Under a small motor, four thin wires come out of a notch and join a cable. One piece must cover them and hold the cable, so that a tug never reaches the solder joints. Origin: the notch's centre on the motor's flat underside; x along the leaving cable, y to its left seen from above.

- Motor: M2 threads at (9.8, 5.7) and (−5.2, −1.3), at least 4 mm deep. Its underside ends at a straight edge through (2.3, −2.8) and (8.3, 0).
- Wires: drop from the notch and turn into the jacket, which begins at x = 4.
- Cable: 5.4 mm across over its shrink sleeve, soft enough to squeeze by 1 mm.
- Table: 8 mm below the motor, must not be touched.
- Dry indoor use; the cable doesn't move in service.

Covering and gripping want different depths, so one channel does both. It is 5.6 mm wide and 5.4 mm deep, enough for the sleeved cable. From x = 5.5 to 9 a bar rises across its floor and leaves only 4.4 mm below the motor. There the cable is squeezed by 1 mm, except where it already lies past the motor's edge.

The hood round the channel has 0.8 mm walls and hangs down 6.2 mm, which leaves 1.8 mm above the table. It is closed behind the notch and open where the cable leaves.

A flange 2.5 mm thick reaches out to both threads. Its M2 x 6 countersunk screws enter the motor by 3.5 mm, and their heads lie flush.

The piece is milled from 6061-T6 and anodised. Outline, hood and countersinks come first. The part is then held by the hood while the flat face and the channel are cut. The channel's 2 mm corner radius lets a 4 mm cutter do it.

CAD program (OpenSCAD, mm):

```openscad
// Cable clamp. Grips the jacket against the motor and covers the wires. z = 0 lies on the motor's underside, and the cable leaves along x.

$fn = 96;
eps = 0.01;

M2_CLEAR_D = 2.2;
M2_HEAD_D = 3.8;
LEAD_NOTCH_Y = 3;
CABLE_HEADING = 245;
CLAMP_FROM = -8;
CLAMP_TO = 12.5;
CLAMP_SIDES = [-4, 8.5];
CLAMP_T = 2.5;
CLAMP_R = 1;
HOOD_FROM = -3;
HOOD_TO = 11;
HOOD_W = 7.2;
HOOD_H = 6.2;
HOOD_WALL = 0.8;
CHANNEL_W = HOOD_W - 2 * HOOD_WALL;
CHANNEL_H = HOOD_H - HOOD_WALL;
CHANNEL_R = 2;
BAR_FROM = 5.5;
BAR_TO = 9;
BAR_GAP = 4.4;  // a bar across the channel squeezes the sleeved jacket, 5.4 across, against the motor
// the notch's centre and the screws, along the motor's axis from its stator's rear end
CLAMP_AT = 3;
CLAMP_SCREW_AT = 2;
CLAMP_SCREWS_Y = [-8.25, 8.25];

closed_end = HOOD_FROM + HOOD_WALL;
open_end = CLAMP_TO + CHANNEL_W;

module rounded_rectangle(from, to, r) {
    offset(r = r) offset(delta = -r)
        translate(from) square(to - from);
}

module plate() {
    translate([0, 0, -CLAMP_T])
        linear_extrude(CLAMP_T)
            rounded_rectangle([CLAMP_FROM, CLAMP_SIDES[0]], [CLAMP_TO, CLAMP_SIDES[1]], CLAMP_R);
}

module hood() {
    translate([0, 0, -HOOD_H])
        linear_extrude(HOOD_H)
            rounded_rectangle([HOOD_FROM, -HOOD_W / 2], [HOOD_TO, HOOD_W / 2], CLAMP_R / 2);
}

module channel(start, end, depth) {
    translate([0, 0, -depth])
        linear_extrude(depth + eps)
            rounded_rectangle([start, -CHANNEL_W / 2], [end, CHANNEL_W / 2], CHANNEL_R);
}

// Countersunk from below
module screw_hole() {
    translate([0, 0, -eps]) {
        cylinder(h = CLAMP_T + 2 * eps, d = M2_CLEAR_D);
        cylinder(h = M2_HEAD_D / 2 + eps, r1 = M2_HEAD_D / 2 + eps, r2 = 0);
    }
}

difference() {
    union() {
        plate();
        hood();
    }

    channel(closed_end, open_end, BAR_GAP);
    channel(closed_end, BAR_FROM, CHANNEL_H);
    channel(BAR_TO, open_end, CHANNEL_H);

    rotate([0, 0, -CABLE_HEADING])
        for (y = CLAMP_SCREWS_Y)
            translate([CLAMP_AT - CLAMP_SCREW_AT, y - LEAD_NOTCH_Y, -CLAMP_T])
                screw_hole();
}
```
